Small ball-bearing wheels guide a rod inside an ultra-high vacuum tube. Some of them must be set to their track to within a few hundredths, then stay put. Design the axle that does this. Each rod has six, so we need 360 a year.

The wheel is 3 mm in bore and 3 mm wide, with a 0.5 mm shim on each side. It sits in a lug 10 mm wide with a 4.2 mm slot in the middle. One cheek has a Ø4 hole, the other a Ø2 hole, both on one line. On three of the six, the Ø4 cheek is missing. There is 3 mm of room outside the Ø2 cheek.

The load is 25 N across the axle. The wheel needs at least 0.15 mm of adjustment each way and must still turn freely once the axle is fixed. No grease; bake at 230 °C.

Turning the axle should move the wheel, so the wheel's seat stands 0.2 mm off the line of the two ends. That gives 0.2 mm each way.

I turn it from 316L bar, with the seat cut in an eccentric collet. The diameters fall from end to end: head Ø3.99, seat Ø2.99, tail Ø1.99. The seat reaches 1.7 mm from the head's centre, so it passes through the Ø4 hole.

The tail runs through the Ø2 cheek and 2.2 mm beyond, with 3 mm of M2 thread for a nut. The nut is silver-plated, as bare stainless threads gall without grease, and a punch mark locks it once the wheel is set. The nut clamps the seat's end to that cheek, which can carry the axle alone. The slot is not squeezed, so wheel and shims, 4 mm together, keep 0.2 mm of side play.

A 1.5 mm hexagon socket in the head lets the fitter hold the setting while he tightens the nut. It is broached over a Ø1.55 pilot hole, drilled deeper than the socket to take the chips.

The part in OpenSCAD (millimetres):

```openscad
// Eccentric axle. Head and tail are in line, the wheel's seat between them is not. The nut draws the seat's end onto one cheek, and leaves the wheel free.

$fn = 96;

EDGE = 0.3;
LOOSE_PLAY = 0.1;
SLIDE_FIT = 0.01;  // head, seat and tail lie so much under the holes they fit, and go in by hand
DRILL_POINT = 118;
WHEEL_BORE = 3;  // MR83ZZ
WHEEL_W = 3;
SHIM_T = 0.5;
NUT_M = 2;
LUG_W = 10;
WHEEL_SLOT_W = WHEEL_W + 2 * (SHIM_T + LOOSE_PLAY);
PIN_D = WHEEL_BORE;
AXLE_THROW = 0.2;
AXLE_HEAD_D = 4;
AXLE_TIP_L = 2.2;
AXLE_TIP_Z = -LUG_W / 2 - AXLE_TIP_L;
AXLE_KEY = 1.5;
AXLE_SOCKET_L = 1.5;
AXLE_PILOT_D = 1.55;
AXLE_PILOT_L = 2;
eps = 0.01;

// A turned piece, from the (diameter, z) corners of half its section.
module turned(corners) {
    rotate_extrude()
        polygon([for (c = corners) [c[0] / 2, c[1]]]);
}

// The room of a drilled hole with its point, below z = 0.
module blind_hole(d, depth) {
    point = d / 2 / tan(DRILL_POINT / 2);
    turned([[0, eps], [d, eps], [d, -depth], [0, -depth - point]]);
}

module hexagon(across_flats) {
    circle(r = across_flats / 2 / cos(30), $fn = 6);
}

module seat() {
    translate([0, AXLE_THROW, -WHEEL_SLOT_W / 2])
        cylinder(d = PIN_D - SLIDE_FIT, h = WHEEL_SLOT_W + eps);
}

module head() {
    d = AXLE_HEAD_D - SLIDE_FIT;
    turned([
        [0, WHEEL_SLOT_W / 2],
        [d, WHEEL_SLOT_W / 2],
        [d, LUG_W / 2 - EDGE],
        [d - 2 * EDGE, LUG_W / 2],
        [0, LUG_W / 2]
    ]);
}

module tail() {
    d = NUT_M - SLIDE_FIT;
    turned([
        [0, AXLE_TIP_Z],
        [d - 2 * EDGE, AXLE_TIP_Z],
        [d, AXLE_TIP_Z + EDGE],
        [d, -WHEEL_SLOT_W / 2 + eps],
        [0, -WHEEL_SLOT_W / 2 + eps]
    ]);
}

module axle() {
    difference() {
        union() {
            seat();
            head();
            tail();
        }
        translate([0, 0, LUG_W / 2])
            blind_hole(AXLE_PILOT_D, AXLE_PILOT_L);
        translate([0, 0, LUG_W / 2 - AXLE_SOCKET_L])
            linear_extrude(AXLE_SOCKET_L + eps)
                hexagon(AXLE_KEY);
    }
}

axle();
```
